Each end of a picker robot's rods turns on a ball. Design the ball with its mounting. Origin: the ball's centre.

The rod's socket has a plastic seat for a 20 mm ball and runs dry. Its ring is 30 mm across, reaches 2 mm past the centre toward the mounting and tilts 43° every way. The mounting face is 18 mm from the centre, on the end of a cast aluminium bar 15.5 mm across, with an M8 thread 16 mm deep. A fitter can reach in from the side only, between face and socket.

A rod pushes and pulls across the ball with up to 1700 N in the fastest cycle, and about 2000 N at the drives' peak. The joint is washed daily and never greased. 6000 a year.

A dry plastic seat needs a hard, smooth ball that does not rust, so I turn ball and thread in one piece from tempered stainless 420. The ball is then polished and hard coated.

The neck is 10 mm. At 43° of tilt the socket touches neither the neck nor the collar below it. The neck lies 9.7 mm from the ball's centre, so 2000 N bends it with 2000 × 9.7 / 98 = 198 MPa.

Below it is a 15 mm collar, milled to a hexagon 13 mm across flats and 5.5 mm high. An open spanner reaches that from the side. A round face 0.75 mm thick stays under it, so no corners dig into the aluminium. The cutter runs 0.1 mm past the collar toward the ball: if it stopped level with the collar's top, it would leave a sharp lip, up to 0.06 mm thick, above each flat. The thread has a rounded relief of 6.4 mm.

The stud is tightened to 12 kN. That keeps the seat closed up to about 1600 N across the ball. Above this its edge begins to open, so the joint needs a fatigue test. At a friction of 0.14 the seat grips with only 12000 × 0.14 = 1680 N, which is 20 N short of the fastest cycle and 320 N short of the peak. In a plain thread the stud could slip to and fro and unscrew, so I have it fitted with medium-strength threadlocker, of a grade that cures on stainless steel. It fills the play in the thread, where the missing 320 N press on it with only 320 / (8 × 10) = 4 MPa, and it keeps the stud from turning.

The model, in CadQuery:

```python
"""Ball stud. The ball's centre is the origin; the thread points down."""

import math
import cadquery as cq

BALL_Y = 60
BAR_END = 42
BALL_D, NECK_D, NECK_COVE, STUD_COLLAR_D, STUD_THREAD = 20, 10, 2, 15, (8, 14)  # the thread is fitted with medium-strength threadlocker
STUD_FLATS, STUD_WASHER_T = 13, 0.75  # a hexagon 5.5 high on a round face, as on an M8 bolt: an open spanner takes it to 19 N m with 370 MPa on the corners
STUD_RELIEF, RELIEF_R = (6.4, 2.5), 0.5
STUD_SEAT, COVE_R = BAR_END - BALL_Y, NECK_D / 2 + NECK_COVE  # from the ball's centre
COVE_Z = -math.sqrt((BALL_D / 2 + NECK_COVE) ** 2 - COVE_R ** 2)

(thread_d, thread_l), (relief_d, relief_l), collar = STUD_THREAD, STUD_RELIEF, STUD_COLLAR_D / 2
root, shoulder = cq.Vector(COVE_R, COVE_Z).normalized() * (BALL_D / 2), COVE_Z - NECK_COVE

stud = (
    cq.Workplane("XZ")
    .moveTo(0, BALL_D / 2)
    .threePointArc((BALL_D / 2, 0), (root.x, root.y))
    .threePointArc((NECK_D / 2, COVE_Z), (COVE_R, shoulder))
    .lineTo(collar, shoulder)
    .lineTo(collar, STUD_SEAT)
    .lineTo(relief_d / 2 + RELIEF_R, STUD_SEAT)
    .tangentArcPoint((relief_d / 2, STUD_SEAT - RELIEF_R), relative=False)
    .lineTo(relief_d / 2, STUD_SEAT - relief_l + RELIEF_R)
    .tangentArcPoint((relief_d / 2 + RELIEF_R, STUD_SEAT - relief_l), relative=False)
    .lineTo(thread_d / 2, STUD_SEAT - relief_l)
    .lineTo(thread_d / 2, STUD_SEAT - thread_l + 1)
    .lineTo(thread_d / 2 - 1, STUD_SEAT - thread_l)
    .lineTo(0, STUD_SEAT - thread_l)
    .close()
    .revolve(360, (0, 0, 0), (0, 1, 0))
)

# spanner flats
flats = (
    cq.Workplane("XY")
    .workplane(offset=STUD_SEAT + STUD_WASHER_T)
    .circle(STUD_COLLAR_D)
    .polygon(6, STUD_FLATS / math.cos(math.pi / 6))
    .extrude(shoulder - STUD_SEAT - STUD_WASHER_T + 0.1)  # past the foot of the neck's curve, so that no lip stays over the flats
)

result = stud.cut(flats)
```
